The right lower leg of an exoskeleton pushes on the wearer's calf through this shell, with up to about 70 N. It should seat calves of roughly 330 to 390 mm round, and a 3 mm foam liner goes inside.

Distances are from the shank's tilt hinge. The bar that carries the shell is 30 mm wide, and its inner face is 5.5 mm outboard of the hinge axis. It offers M5 threads 100, 140 and 180 mm down. Tips of other M5 bolts may come level with that face, at a 20 mm pitch from 70 to 190 mm down.

Above, a knee plate lies 12 to 18 mm inboard of the hinge axis and reaches 13 mm below it. It is 60 mm wide, centred on the hinge, and the bar slopes 9° backward from it on the way down, so the plate's rear corner comes closest to the shell. The shell must clear it as the shank tilts from 8° out to 27° in. Two straps, 40 and 48 mm wide, close it round the calf, each with a tongue; all four pieces are riveted on. Two shells a year.

At two a year a forming tool would never pay, so I sinter the shell from PA12 powder. Pads and bosses then cost nothing extra.

The wall is 3 mm and follows a cone, from 75 mm radius at the top to 43 mm at the bottom, roughly the taper of a calf. It wraps only half a turn. That alone does not let a larger calf in: one of 390 mm is 124 mm across, and a top radius of 61 mm would leave a mouth of at most 109 mm inside the liner, so the calf would ride on the two edges and be pinched. With 75 mm there are 127 mm inside the liner at the upper strap, 74 mm below the hinge, about where a calf is thickest. The bottom stays narrow, since 10 mm more radius there would bring the hem against the sandal's ankle strap at some 18° of toes up, which walking reaches.

I ask the liner's designer to cut the 3 mm liner to this cone. Smaller calves get a thicker liner: for one of 330 mm I ask for 14 mm at the upper strap, thinning to 3 mm at the hem. Of the straps' designer I ask lengths that suit this cone: 248 mm with a tongue of 212 mm above, and 187 mm with a tongue of 244 mm below.

Where the bar lies, the cone runs into a flat pad. The three screw seats are 4 mm thick with 5.5 mm holes. Shallow 6 mm pockets, 0.8 mm deep, keep the bolt tips from lifting the pad off the bar.

A circle 54 mm across cuts a scallop some 27 mm wide and 4 mm deep into the upper rim, where the knee plate passes as the shank tilts. Each rivet has a boss outside and a recess for its head inside. The cone falls away under the straps, so each boss is rooted 1.5 mm deeper than the rivet's seat; without that it would barely touch the wall. The recesses are 2.5 mm deep at the upper strap and 2.9 mm at the lower, so heads 2.4 mm high stay out of the liner, which keeps its full 3 mm of foam over them.

The model, in build123d:

```python
"""Shank shell."""

import math
from build123d import *

X = Vector(1, 0, 0)
UP = (Align.CENTER, Align.CENTER, Align.MIN)
DOWN = (Align.CENTER, Align.CENTER, Align.MAX)
CLEAR = {3: 3.4, 4: 4.5, 5: 5.5, 6: 6.6, 8: 9}
HINGE_T = 11
SHANK_PITCH = 20
SHANK_HOLES = [(0, -50 - SHANK_PITCH * k) for k in range(8)]
SHANK_SHELL_HOLES = [(0, SHANK_HOLES[k][1] - SHANK_PITCH / 2) for k in (2, 4, 6)]
LEATHER = 2
WALL = 3
SHELL_SEAT_T, PAD_SKIM = 4, 0.8  # the pad is cut flat by this much
THIGH_CONE = dict(top=(104, -10, -8), bottom=(86, -10, -258), radii=(84, 66), angles=(-186, 62))
SHANK_CONE = dict(top=(88, 27, -25), bottom=(42, -24, -305), radii=(75, 43), angles=(-182, 0))  # half a turn, wide enough at the top for a calf of 390 round
SHANK_PAD = dict(x=-HINGE_T / 2, rise=(-1, -51), fall=(-191, -233), flat=19, blend=46)
SCALLOP_AT, SCALLOP_D, SCALLOP_DEPTH = (20, 0), 54, 40  # in the rim, where the knee plate passes as the shank tilts
CUFF_STRAPS = {  # height, width, the black strap from and to, the red tongue from and to
    "upper thigh": (-36, 48, (35, 152), (48, 212)),
    "lower thigh": (-210, 46, (33, 168), (48, 216)),
    "upper shank": (-50, 40, (-17, 178), (48, 204)),
    "lower shank": (-256, 48, (-47, 165), (-44, 208)),
}
TAPE_T = 3
RIVET_D, RIVET_SEAT, RIVET_INSET = 4, 3, 14


def sin(degrees):
    return math.sin(math.radians(degrees))


def cos(degrees):
    return math.cos(math.radians(degrees))


def polar(r, angle, centre=(0, 0)):
    return centre[0] + r * cos(angle), centre[1] + r * sin(angle)


def aim(point, axis):
    """A place whose z points along the axis."""
    return Plane(origin=point, z_dir=axis).location


def spots(normal, level, points):
    """Places on the face at that level which looks along the normal; points give the other two coordinates."""
    k = [abs(v) for v in normal].index(1)
    return [aim((*p[:k], level, *p[k:]), normal) for p in points]


def lathed(profile, axis=Axis.Z):
    """The solid of revolution of (radius, height) corners."""
    with BuildPart() as part:
        with BuildSketch(Plane.XZ if axis == Axis.Z else Plane.XY):
            Polygon(*(profile if axis == Axis.Z else [p[::-1] for p in profile]), align=None)
        revolve(axis=axis)
    return part.part


def cut(places, profile):
    tool = lathed([(0, 0), *profile, (0, profile[-1][1])] if profile[-1][0] else [(0, 0), *profile])
    with Locations(*places):
        add(tool, mode=Mode.SUBTRACT)


def hole(places, d, depth, lead=0):
    cut(places, [(d / 2 + lead, 0), (d / 2, -lead), (d / 2, -depth)] if lead else [(d / 2, 0), (d / 2, -depth)])


def slab(x0, x1, y0, y1, z0, z1, mode=Mode.ADD):
    with Locations(((x0 + x1) / 2, (y0 + y1) / 2, (z0 + z1) / 2)):
        Box(abs(x1 - x0), abs(y1 - y0), abs(z1 - z0), mode=mode)


def direction(frame, axis):
    return (frame * Pos(axis)).position - frame.position


def walk(path):
    """Points and headings along the inside of a strip that starts along +x and bends to the left."""
    point, angle, steps = (0, 0), 0, []
    for size, turn in path:
        centre = polar(size, angle + 90, point)
        end = polar(size, angle + turn - 90, centre) if turn else polar(size, angle, point)
        steps.append((point, angle, end, angle + turn, size if turn else 0))
        point, angle = end, angle + turn
    return steps


def flat_length(path, t, k=0.5):
    return sum(math.radians(turn) * (size + k * t) if turn else size for size, turn in path)


def along(path, t, s):
    """The place on the inside of a strip, s along its middle layer: x runs along it, z points outward."""
    for piece, (start, a, _, _, r) in zip(path, walk(path)):
        length = flat_length([piece], t)
        if s <= length + 1e-9:
            b = a + piece[1] * s / length
            point = polar(r, b - 90, polar(r, a + 90, start)) if r else polar(s, a, start)
            return Plane(origin=(*point, 0), x_dir=(*polar(1, b), 0), z_dir=(*polar(1, b - 90), 0)).location
        s -= length


def cone_frame(cone):
    axis = (Vector(cone["top"]) - Vector(cone["bottom"])).normalized()
    return Plane(origin=cone["top"], x_dir=X - axis * axis.X, z_dir=axis).location


def cone_length(cone):
    return math.dist(cone["top"], cone["bottom"])


def cone_radius(cone, h):
    top, bottom = cone["radii"]
    return top + (top - bottom) * h / cone_length(cone)


def ease(value, zero, one):
    t = min(max((value - zero) / (one - zero), 0), 1)
    return t * t * (3 - 2 * t)


def cuff_section(cone, pad, h):
    """The wall at one height: an open ring, raised to a flat pad where the bar lies."""
    frame, (start, end) = cone_frame(cone), cone["angles"]
    out = -direction(frame, X)
    height = ease(h, *pad["rise"]) * ease(h, *pad["fall"][::-1])
    faces = []
    for inset in (0, WALL):
        points = []
        for k in range(73):
            angle = start + (end - start) * k / 72
            point = (frame * Pos(*polar(cone_radius(cone, h) - inset, angle - 90), h)).position
            share = height * ease(abs(point.Y), pad["blend"] - inset / 2, pad["flat"] - inset / 2) * ease(abs(angle + 90), 80, 55)
            points.append(point + out * share * (point.X - pad["x"] - inset + (0 if inset else PAD_SKIM)) / -out.X)
        faces.append(Edge.make_spline(points, parameters=list(range(73))))
    outer, inner = faces
    return Wire([outer, Edge.make_line(outer @ 1, inner @ 1), inner, Edge.make_line(inner @ 0, outer @ 0)])


LAP = LEATHER + TAPE_T  # a tongue lies this much outside its strap


def strap_layout(name, red):
    """Frame, path, width and rivet position of a cuff strap; the red tongue lies over the black strap."""
    cone = THIGH_CONE if "thigh" in name else SHANK_CONE
    h, width, *spans = CUFF_STRAPS[name]
    start, end = spans[red]
    r = math.ceil(2 * cone_radius(cone, h + width / 2) + 0.4) / 2 + red * LAP
    path = [(r, end - start)]
    frame = cone_frame(cone) * Pos(0, 0, h) * Rot(0, 0, start) * Pos(0, -r, 0)
    return frame, path, width, flat_length(path, LEATHER) - RIVET_INSET if red else RIVET_INSET


def rivet_place(layout):
    """On the outside of the strap, over its rivet."""
    frame, path, _, rivet = layout
    return frame * along(path, LEATHER, rivet) * Pos(0, 0, LEATHER)


def rivet_bosses(rivets):
    """A boss under each strap's rivet, and a recess inside for the rivet's head. rivets: (place, grip)."""
    for place, grip in rivets:
        with Locations(place * Pos(0, 0, -LEATHER)):
            Cylinder(7, grip - LEATHER + WALL / 2, align=DOWN)  # rooted in the wall, which falls away under the strap
        hole([place * Pos(0, 0, -grip)], 9, 6)
        hole([place], RIVET_D, grip)


SHORT_GRIP, LONG_GRIP = LEATHER + RIVET_SEAT, LAP + LEATHER + RIVET_SEAT


def closure(layout, *key):
    return [(rivet_place(layout(*key, 0)), SHORT_GRIP), (rivet_place(layout(*key, 1)), LONG_GRIP)]


SHANK_RIVETS = closure(strap_layout, "upper shank") + closure(strap_layout, "lower shank")


def cuff(cone, pad, screws, bolts, rivets, top, hem):
    """top, hem: the heights of the rims on the axis and their rise toward the front, in degrees."""
    frame, length = cone_frame(cone), cone_length(cone)
    heights = [20 - (length + 45) * k / 56 for k in range(57)]
    with BuildPart() as shell:
        add(Solid.make_loft([cuff_section(cone, pad, h) for h in heights]))
        split(bisect_by=Plane(frame * Pos(0, 0, top[0]) * Rot(-top[1], 0, 0)), keep=Keep.BOTTOM)
        split(bisect_by=Plane(frame * Pos(0, 0, hem[0]) * Rot(-hem[1], 0, 0)), keep=Keep.TOP)
        with Locations(*spots(X, pad["x"] - 1, screws)):
            Cylinder(10, SHELL_SEAT_T + 1, align=UP)
        slab(pad["x"] - 10, pad["x"], -100, 100, -length - 100, 50, Mode.SUBTRACT)
        hole(spots(X, pad["x"] + SHELL_SEAT_T, screws), CLEAR[5], SHELL_SEAT_T)
        hole(spots(-X, pad["x"], bolts), 6, 0.8)  # room for the tips of the bars' bolts
        rivet_bosses(rivets)
    return shell.part


with BuildPart() as shell:
    add(cuff(SHANK_CONE, SHANK_PAD, SHANK_SHELL_HOLES, SHANK_HOLES[1:], SHANK_RIVETS, top=(-11, -4), hem=(-295, 0)))
    hole(spots(-X, SHANK_PAD["x"], [SCALLOP_AT]), SCALLOP_D, SCALLOP_DEPTH)

result = shell.part
```
